Under a moving shelf on a router's beam, a pinion runs along a rack, and its rear side is open to fingers and grit. Take heights from the beam's flat top and depths from the shelf's rear face. The shelf fills heights 41 to 61 mm, with three M5 threads in that face at height 51, in the middle and 84 mm to each side. An arm lies on the shelf and sticks out behind it. Side cheeks stand 250 mm apart. A fixed bar on the beam, 15 mm high, ends 64 mm ahead of the rear face. The beam's back lies 20 mm ahead of that face, and its upper edge is rounded to a 20 mm radius. Nothing may touch the beam as the shelf travels. Yearly need: 120.

The gap to close is 41 mm high and 250 mm wide, and it moves with the shelf, so the guard hangs from the shelf's rear face. I fold it from 2 mm DC01 as an L.

The upright leg runs from 4 mm above the beam to height 60, which is 1 mm under the arm. Three 5.5 mm holes take the screws. From its foot a 37 mm leg turns forward under the shelf. It stiffens the free lower edge and reaches in over the beam's rounded rear edge, where a finger or chip finds a gap of only about 5 mm. Its front edge ends 35 mm ahead of the shelf's rear face, so the fixed bar clears it by 29 mm.

The width is 249 mm, half a millimetre free at each cheek. One bend with a 2 mm inside radius is all the folding. Powder coat follows.

CAD program (build123d, mm):

```python
"""Pinion guard, in its place on the machine: the beam's flat top is at z = 1270, the shelf's rear face at y = 1450, and y runs to the rear."""

from build123d import *

REAR = (0, 1, 0)
CLEAR = {3: 3.4, 4: 4.5, 5: 5.5, 6: 6.6, 8: 9, 10: 11, 12: 13.5}  # ISO 273, medium
SHEET = 2
SKIM = 0.5  # ground off a seat in one pass
RACK = 24
DECK = 20  # saddles and shelves, on which the drives stand
UPRIGHT_TOP = 941
CROWN_T = 15 - SKIM
BEAM = (200, 300, 10)
BEAM_Z = UPRIGHT_TOP + 2 * CROWN_T
BEAM_TOP = BEAM_Z + BEAM[1]
X_RACK_PAD = (25, 14, 20)
X_BELLOWS = (1165, 1415, 1370, 1005, BEAM_TOP + 1, 24)
CARRIAGE_HALF = 125
SHELF_Z = BEAM_TOP + X_RACK_PAD[1] + RACK + 3
SHELF_BACK = 1450
SHELF_MID = SHELF_Z + DECK / 2
CHEEK_SILL = BEAM_TOP + 4
GUARD_SCREWS = (-84, 0, 84)


def boss(spots, way, d, length, mode=Mode.ADD):
    """Round bosses that start at the spots and run that way."""
    with Locations(*[Plane(spot, z_dir=way) for spot in spots]):
        Cylinder(d / 2, length, align=(Align.CENTER, Align.CENTER, Align.MIN), mode=mode)


def drill(spots, way, d, depth):
    boss(spots, way, d, depth, Mode.SUBTRACT)


def sheet_section(plane, line, t, radius):
    """The section of a sheet that lies left of the line, bent to that inside radius."""
    points = [Vector(p) for p in line]
    ways = [(b - a).normalized() for a, b in zip(points, points[1:])]
    lefts = [Vector(-w.Y, w.X) for w in (ways[0], *ways, ways[-1])]
    inner = [p + (a + b) * (t / (1 + a.dot(b))) for p, a, b in zip(points, lefts, lefts[1:])]
    with BuildSketch(plane) as section:
        Polygon(*points, *inner[::-1], align=None)
        for k in range(1, len(points) - 1):
            radii = (radius + t, radius) if ways[k - 1].cross(ways[k]).Z > 0 else (radius, radius + t)
            for corner, r in zip((points[k], inner[k]), radii):
                fillet(section.vertices().sort_by_distance(corner)[0], r)
    return section.sketch


def folded(plane, line, t, width):
    """Folded sheet that reaches equally to both sides of the plane."""
    extrude(sheet_section(plane, line, t, t), width / 2, both=True)


with BuildPart() as part:
    folded(Plane.YZ, [(X_BELLOWS[1], CHEEK_SILL), (SHELF_BACK + SHEET, CHEEK_SILL), (SHELF_BACK + SHEET, SHELF_Z + DECK - 1)], SHEET, 2 * CARRIAGE_HALF - 1)
    drill([(x, SHELF_BACK, SHELF_MID) for x in GUARD_SCREWS], REAR, CLEAR[5], SHEET)

result = part.part
```
